Inside a small joint motor, one piece has to hold the wound stator still and run the rotor's shaft true inside it. The rotor turns outside the stator with an air gap of only 0.3 mm, so concentricity is the whole point.

Take z = 0 on the front of a ledge in the housing, z toward the gears. The housing's bore in front of the ledge is 45, the ledge's own bore 42. The gear ring's back is at z = 2, with a 0.2 shim in front of your piece. The stator has a 16 mm bore and fills z -1.5 to -12.5. The 5 mm shaft runs in two ball bearings, 5 x 11 x 5, side by side behind z = 0, and its collar in front is 6.8 across. The rotor's hub begins at z = -10.5 outside the bearings' inner rings. Motor torque peaks at 0.94 N m. Annual quantity: 1,800.

Everything that must be concentric is round, so I turn the piece from 6061 bar: a disc with a tube behind it. It stays bare, since all its fits are bonded or pressed.

The disc is 44.98 across in the 45 mm bore and 1.8 thick, which leaves room for the shim. It bears on the ledge and is held from in front by the gear ring. Compound round its rim bonds it in the bore and keeps it from turning: over the 1.4 mm between its chamfers, 0.94 N m makes 0.2 MPa of shear.

The tube is 15.94 outside, which leaves 0.06 for compound in the stator's bore. A small shoulder, 1.5 long, sets the stator's place and keeps its end turns off the disc. Over about 8 mm of bond, 0.94 N m makes only 0.3 MPa of shear.

The bearing seat is 10.99 and 10 long, so both bearings press in from the back against a lip bored 9.5, which clears the shaft's collar. The tube's wall is 2.5 mm. The bearings lie inside the stator and add no length to the motor.

CAD program (OpenSCAD, mm):

```openscad
// Stator seat small.

$fn = 96;

LEAD = 0.5;  // lead-in on bores and spigots
PLAY = 0.04;
BOND = 0.06;
TIGHT = 0.02;  // the bearing seat is half of this under the bearing's size

SHIM = 0.2;  // DIN 988, picked from 0.1 to 0.5 so that the ring gear backs the pressed output bearing
SEAT_DISC = 2;
SEAT_STEP = 1.5;
SEAT_TUBE = 16;
ROTOR_BEARING = [5, 11, 5];  // 685: bore, outside, width
gear_d = 45;

// Half section of (radius, z)
module seat_section() {
    disc = (gear_d - PLAY / 2) / 2;
    tube = (SEAT_TUBE - BOND) / 2;
    seat = (ROTOR_BEARING[1] - TIGHT / 2) / 2;
    top = SEAT_DISC - SHIM;
    end = -2 * ROTOR_BEARING[2];

    polygon([
        // outside
        [disc - 0.2, top],
        [disc, top - 0.2],
        [disc, 0.2],
        [disc - 0.2, 0],
        [tube + 1.5, 0],
        [tube + 1.5, -SEAT_STEP],
        [tube, -SEAT_STEP],
        [tube, end + LEAD],
        [tube - LEAD, end],
        // bore
        [seat + 0.3, end],
        [seat, end + 0.3],
        [seat, 0],
        [seat - 0.75, 0],
        [seat - 0.75, top]
    ]);
}

module stator_seat() {
    rotate_extrude() seat_section();
}

stator_seat();
```
